This lever turns the rotor of a three-pole switch. Angles run from upright toward the back, with the switch ON.

A snap disc drives it by an 8 mm pin at 28 mm radius. The pin starts at 240° and must run free to 160° before it takes the rotor along for 48°. On the way back it again runs free for 80°.

The rotor's plastic end is 20 mm round, with upright flats 12 mm apart. It has a shoulder with 4.5 mm holes 14.5 mm above and below the axis, reached only from the rotor's side. From shoulder to the next fixed part there is 4.5 mm.

The lever also carries a fixed 8 mm steel pin at 48 mm radius, −88°, which blocks the door catch.

If the contacts stick, allow 8 Nm: 103 N from the hand at 51 mm, plus 2.5 Nm from the spring. Order quantity is 2,000 a year.

The free run is simply a curved slot, so a flat laser-cut plate does the whole job. I use 4 mm S235, which fills the 4.5 mm space and leaves 0.5 mm to run in. Mild steel also lets the door pin be brazed into a reamed hole. The crank is zinc plated after that.

The slot is 9.6 mm wide, so the driving pin has 0.8 mm on each side and pushes only at the ends. At 8 Nm it pushes with 8 / 0.028 = 286 N. At least 6 mm of metal remains outside the slot.

The centre hole fits the rotor's flats with 0.1 mm on each side. The flats take the torque, and two screws hold the crank against the shoulder. They come from the rotor's side, so the crank itself is tapped M4. Its 4 mm gives more than five turns of thread.

One arm reaches out to the door pin and leaves about 5 mm of metal beyond it.

The part in CadQuery (millimetres):

```python
"""Rotor crank."""

from math import cos, degrees, radians, sin
import cadquery as cq

BAR = 4
PIN_D = 8
ROTOR_SWING = 48
BREAK_RUN, MAKE_RUN = 20, 12  # the disc flies this far past dead centre before it takes the rotor along
PAST_CENTRE = ROTOR_SWING + MAKE_RUN  # of the disc at ON
DISC_SWING = PAST_CENTRE + BREAK_RUN + ROTOR_SWING
CRANK_R = 28
CATCH_PIN = (48, -88)
SLOT_PLAY = 1.6
ROTOR_FLATS = 12
HUB_D = 20
CRANK_SCREWS = [(0, -14.5), (0, 14.5)]


def dial(radius, angle, *corner):
    """A place beside the rotor's axis; the angle runs from upright toward the back."""
    return radius * sin(radians(angle)), radius * cos(radians(angle)), *corner


CRANK_ON = 180 + PAST_CENTRE


def outline(*corners):
    """A polygon; the third number rounds that corner."""
    wire = cq.Wire.makePolygon([cq.Vector(x, y, 0) for x, y, _ in corners], close=True)
    for x, y, radius in corners:
        corner = min(wire.Vertices(), key=lambda v: (v.Center() - cq.Vector(x, y, 0)).Length)
        wire = wire.fillet2D(radius, [corner])
    return wire


def circles(d, *places):
    return cq.Workplane("XY").pushPoints(places).circle(d / 2).extrude(BAR)


def pin_slot(radius, start, swing):
    """A curved slot whose ends stop a pin."""
    short = degrees((SLOT_PLAY - 0.05) / 2 / radius)
    first, mid, last = start - short, start - swing / 2, start - swing + short
    inner, outer = radius - (PIN_D + SLOT_PLAY) / 2, radius + (PIN_D + SLOT_PLAY) / 2
    return (
        cq.Workplane("XY")
        .moveTo(*dial(outer, first))
        .threePointArc(dial(outer, mid), dial(outer, last))
        .tangentArcPoint(dial(inner, last), relative=False)
        .threePointArc(dial(inner, mid), dial(inner, first))
        .tangentArcPoint(dial(outer, first), relative=False)
        .close()
        .extrude(BAR)
    )


free, (reach, catch) = DISC_SWING - ROTOR_SWING, CATCH_PIN
middle = CRANK_ON - free / 2

profile = outline(
    dial(reach + 10, catch + 9, 7),
    dial(reach + 10, catch - 9, 7),
    dial(42, middle + 14, 30),
    dial(42, middle - 27, 30),
    dial(41, middle - 60, 8),
    dial(26, 25, 8),
)
hub = (
    cq.Workplane("XY")
    .circle(HUB_D / 2 + 0.1)
    .extrude(BAR)
    .intersect(cq.Workplane("XY").rect(ROTOR_FLATS + 0.2, 2 * HUB_D).extrude(BAR))
)

crank = (
    cq.Workplane("XY")
    .add(profile)
    .toPending()
    .extrude(BAR)
    .cut(pin_slot(CRANK_R, CRANK_ON, free))
    .cut(circles(PIN_D, dial(*CATCH_PIN)))
    .cut(circles(4, *CRANK_SCREWS))  # M4
    .cut(hub)
)

result = crank
```
